In an air gripper this crosshead links a piston rod to two jaws. Taking the rod axis and the height of the rollers as zero, it carries a 5 mm roller, 5.1 mm long, on a pressed 3 mm pin at x ±12, each with 545 N on it, almost all sideways, or 800 N upward with the jaws open, and sometimes on one side only. Each roller runs in a jaw arm 5 mm thick, whose hub of 3.5 mm radius turns at x ±18.5 and whose tip reaches 14.9 mm from that pivot. The rod, 6.97 mm with a 4.96 mm pilot 3 mm long, comes from below and is held by an M3 countersunk screw from above; it must not be bent. The housing offers a 10 mm slot with a 6 mm wide way in each wall, bevelled 0.5 mm at its mouth and flat to y ±9.1, and leaves room from z −2.9 to 7.0. Yearly need: 800.

The hard case is one jaw loaded alone: some 520 N sideways that the rod must not feel. A rib across the guide takes it, and resists tilting under an open jaw. It is 18 mm long and 5.992 mm wide, so its ends slide in the housing's ways with 0.008 mm of play, at a mean pressure near 10 MPa. Ramps at the top and bottom of its flanks let it ride on the grease.

I mill the piece from tempered 42CrMo4, induction-harden the rib and grind its flanks. Both pin holes are reamed in one set-up, so the rollers stand level.

Each end is a fork with a 5.3 mm gap, which gives the roller 0.2 mm of end play between cheeks 2.15 mm thick. The fork's root keeps the 20 mm arc of the side cutter. Eyes of 2.7 mm radius pass the jaw hubs by 0.3 mm. The rod's pilot centres in a 5 mm bore.

The part in FreeCAD (millimetres):

```python
"""Guide. Its underside is z = 0, which is 2.7 mm below the brief's zero at the height of the rollers."""

import math
import FreeCAD as App
import Part
from FreeCAD import Vector


def sin(degrees):
    return math.sin(math.radians(degrees))


def cos(degrees):
    return math.cos(math.radians(degrees))


LEAD = 0.3  # lead-in chamfer
ROOT_R = 0.5  # root of a step in hardened steel
PIVOT_X = 18.5
WAY_W = 6
PIN_X, EYE_R = 12, 2.7
DRIVE_PIN_HOLE = 2.985
GUIDE_H, GUIDE_T, GUIDE_TOP_W = 9, 9.6, 10
FORK_W, FORK_ROOT_X, FORK_ROOT_R = 5.3, 3.3, 20
RIB_T, RIB_PLAY = 18, 0.008  # both ends of the rib slide in the ways, to whose measured width it is ground
RIB_LEAD, RIB_LEAD_ANGLE = 0.6, 20  # its flanks run out in ramps, which ride on the grease
PILOT_BORE = 5
PILOT_L = 3
ROD_M, ROD_SCREW_SINK, ROD_SCREW_CLEAR = 3, 0.2, 3.2  # an ISO 10642 screw holds the rod from above
RIB_W = WAY_W - RIB_PLAY
ROD_SCREW_HEAD = 2.24 * ROD_M
ROD_SINK_D = ROD_SCREW_HEAD + 2 * ROD_SCREW_SINK
SIDES = (1, -1)
X, Y, Z = Vector(1, 0, 0), Vector(0, 1, 0), Vector(0, 0, 1)


def hole(d, depth, mouth, start, direction):
    """The room of a hole that runs from start in the given direction; mouth is its 45 degree chamfer."""
    bore = Part.makeCylinder(d / 2, depth, start, direction)
    return bore.fuse(Part.makeCone(d / 2 + mouth, d / 2, mouth, start, direction))


def guide_outline():
    """Face of the guide: from its top it slopes down to an eye at each end."""
    eye, corner = Vector(PIN_X, 0, EYE_R), Vector(GUIDE_TOP_W / 2, 0, GUIDE_H)
    to_corner = corner - eye
    angle = math.degrees(math.atan2(to_corner.z, to_corner.x) - math.acos(EYE_R / to_corner.Length))
    touch = eye + Vector(EYE_R * cos(angle), 0, EYE_R * sin(angle))
    foot, tip = Vector(PIN_X, 0, 0), Vector(PIN_X + EYE_R, 0, EYE_R)
    left_foot, left_tip, left_touch, left_corner = [Vector(-p.x, 0, p.z) for p in (foot, tip, touch, corner)]
    outline = [
        Part.LineSegment(left_foot, foot),
        Part.Arc(foot, tip, touch),
        Part.LineSegment(touch, corner),
        Part.LineSegment(corner, left_corner),
        Part.LineSegment(left_corner, left_touch),
        Part.Arc(left_touch, left_tip, left_foot),
    ]
    return Part.Face(Part.Wire([curve.toShape() for curve in outline]))


def rib_flank():
    """The rib's right flank from below, with a ramp at each end that runs on past the guide."""
    x, ramp = RIB_W / 2, 2 * RIB_LEAD * math.tan(math.radians(RIB_LEAD_ANGLE))
    return [(x - ramp, -RIB_LEAD), (x, RIB_LEAD), (x, GUIDE_H - RIB_LEAD), (x - ramp, GUIDE_H + RIB_LEAD)]


def beside_rib():
    """The room on the right of the rib, from the guide's front face."""
    face_y = -GUIDE_T / 2
    outline = rib_flank()[::-1] + [(PIVOT_X, -GUIDE_H), (PIVOT_X, 2 * GUIDE_H)]
    points = [Vector(x, face_y, z) for x, z in outline]
    room = Part.Face(Part.makePolygon(points + points[:1])).extrude(Vector(0, -RIB_T, 0))
    return room.makeFillet(ROOT_R, [e for e in room.Edges if abs(e.CenterOfMass.y - face_y) < 1e-6])


guide = guide_outline().translated(Vector(0, -RIB_T / 2, 0)).extrude(Vector(0, RIB_T, 0))
room = beside_rib()
rooms = [room, room.mirror(Vector(), Y)]
guide = guide.cut(rooms + [room.mirror(Vector(), X) for room in rooms])

# The forks and their pin holes. Their roots, which are not hardened, have the arc and the sharp corners of the side and face cutter
fork = Part.makeCylinder(FORK_ROOT_R, FORK_W, Vector(FORK_ROOT_X + FORK_ROOT_R, -FORK_W / 2, EYE_R), Y)
guide = guide.cut([fork, fork.mirror(Vector(), X)])
for side in SIDES:
    guide = guide.cut(hole(DRIVE_PIN_HOLE, GUIDE_T, LEAD, Vector(side * PIN_X, -GUIDE_T / 2, EYE_R), Y))

guide = guide.cut(hole(PILOT_BORE, PILOT_L + LEAD, LEAD, Vector(), Z))
guide = guide.cut(hole(ROD_SCREW_CLEAR, GUIDE_H, (ROD_SINK_D - ROD_SCREW_CLEAR) / 2, Vector(0, 0, GUIDE_H), -Z))

result = guide.removeSplitter()
Part.show(result)
```
